Behind the propeller of a ducted underwater thruster, the water needs a smooth body to close in on. That body is this part, and it hangs from the duct. Measure along the thruster's axis, z toward the tail.

The propeller hub is 41 mm across and ends at z 0.5. It turns at 4,200 rpm either way. Two screw heads, 5.7 mm across and centred on a 10 mm radius, stand up to z 2.15. The duct has four slots, 4.1 mm wide, at 90° to each other. Their floors are at 43.33 mm radius, and they run from z 5.5 to the open end at z 17. The duct's bore there is 81 to 85 mm.

Nothing may pass z 58. The jet gives about 24 N of thrust, and the part gets knocks in handling. It lives in sea water at −5 to 40 °C, down to 100 m. Two of the vehicle's six thrusters stand upright, with the tail up. We use 1,800 a year.

At 1,800 a year a mould pays, and polycarbonate takes knocks, so cone and struts are one PC moulding.

The body starts at z 1.5, 1 mm behind the hub, and is 40 mm across, close to the hub's 41. It closes toward a point at z 40, which the vent cuts off at z 39.3. It is hollow with walls of about 2.4 mm. That keeps the moulding even and gives the turning screw heads a space to run in.

Four struts reach the duct. Each is 3.8 mm thick with a 9 mm chord, thinned toward both edges because the flow reverses. Together they block about 8 % of the passage: 4 × 3.8 × 21.5 of 4,160 mm². Each ends in a foot 4 mm wide and 10 mm long, which is cemented in its slot.

The mould parts at z 10.5, through the widest line of struts and body, so both halves draw freely. It is fed at the tip.

A 3 mm hole along the axis vents the hollow through the tip. With a closed tip, each of the two upright thrusters traps about 20 cm³ of air, which lifts about 20 g at the surface but only 2 g at 100 m, so the vehicle's trim shifts as it dives. The hole is drilled after moulding; the drill also takes off the mark of the feed.

The model, in FreeCAD:

```python
"""Tail cone."""

import math

import FreeCAD as App
import Part
from FreeCAD import Vector

STRUT_Z, STRUT_CHORD, STRUT_T, STRUT_R, STRUT_ANGLE = 10.5, 10, 4, 43.3, 45
HUB_WALL = 2.4
TAIL_FROM, TAIL_R, TAIL_TIP = 1.5, 20, 40
VENT_D = 3  # through the tip, drilled after moulding

ORIGIN, AXIS = Vector(0, 0, 0), Vector(0, 0, 1)


def half_section(*points):
    """A closed outline of (radius, z) for a revolve; an item of three numbers is a point that an arc passes through."""
    edges = []
    last, through = Vector(points[0][0], 0, points[0][1]), None
    for point in [*points[1:], points[0]]:
        position = Vector(point[0], 0, point[1])
        if len(point) == 3:
            through = position
            continue
        curve = Part.Arc(last, through, position) if through else Part.LineSegment(last, position)
        edges.append(curve.toShape())
        last, through = position, None
    return Part.Face(Part.Wire(edges))


def via(r, z):
    return r, z, "arc"


def strut_section(x, z, chord, thickness, land):
    """A streamlined section across a radial arm, widest at z."""
    edge, shoulder, widest = (land / 2, chord / 2), (0.4 * thickness + 0.1 * land, chord / 4), (thickness / 2, 0)
    side = [edge, shoulder, widest, (shoulder[0], -shoulder[1]), (edge[0], -edge[1])]
    outline = side + [(-y, dz) for y, dz in reversed(side)]
    points = [Vector(x, y, z + dz) for y, dz in outline]
    return Part.Face(Part.makePolygon(points + points[:1]))


def foot(r, z, width, height, depth, draft=0.6):
    """The block at the end of an arm, drafted both ways from its middle."""
    inset = height / 2 * math.tan(math.radians(draft))
    sections = []
    for dz, d in ((-height / 2, inset), (0, 0), (height / 2, inset)):
        x0, x1, y = r - depth + d, r - d, width / 2 - d
        corners = [Vector(x0, -y, z + dz), Vector(x1, -y, z + dz), Vector(x1, y, z + dz), Vector(x0, y, z + dz)]
        sections.append(Part.makePolygon(corners + corners[:1]))
    return Part.makeLoft(sections, True, True)


strut = strut_section(TAIL_R - 1.8, STRUT_Z, STRUT_CHORD - 1, STRUT_T - 0.2, 1.4).extrude(Vector(STRUT_R - TAIL_R, 0, 0))
strut = strut.fuse(foot(STRUT_R, STRUT_Z, STRUT_T, STRUT_CHORD, 2.4))
struts = [strut.rotated(ORIGIN, AXIS, STRUT_ANGLE + 90 * i) for i in range(4)]

outside = half_section((0, TAIL_FROM), (TAIL_R - 0.2, TAIL_FROM), (TAIL_R, STRUT_Z), via(13, 26), (1.2, TAIL_TIP - 0.4), via(0.6, TAIL_TIP - 0.1), (0, TAIL_TIP)).revolve(ORIGIN, AXIS, 360)
inside = half_section((0, TAIL_FROM), (TAIL_R - HUB_WALL, TAIL_FROM), (TAIL_R - HUB_WALL - 0.15, STRUT_Z), via(11, 24.7), (1.2, TAIL_TIP - 3.6), (0, TAIL_TIP - 3.6)).revolve(ORIGIN, AXIS, 360)

tail = outside.multiFuse(struts).cut(inside)
tail = tail.cut(Part.makeCylinder(VENT_D / 2, TAIL_TIP + 1))  # lets the air out where the tail is up

result = tail.removeSplitter()
Part.show(result)
```
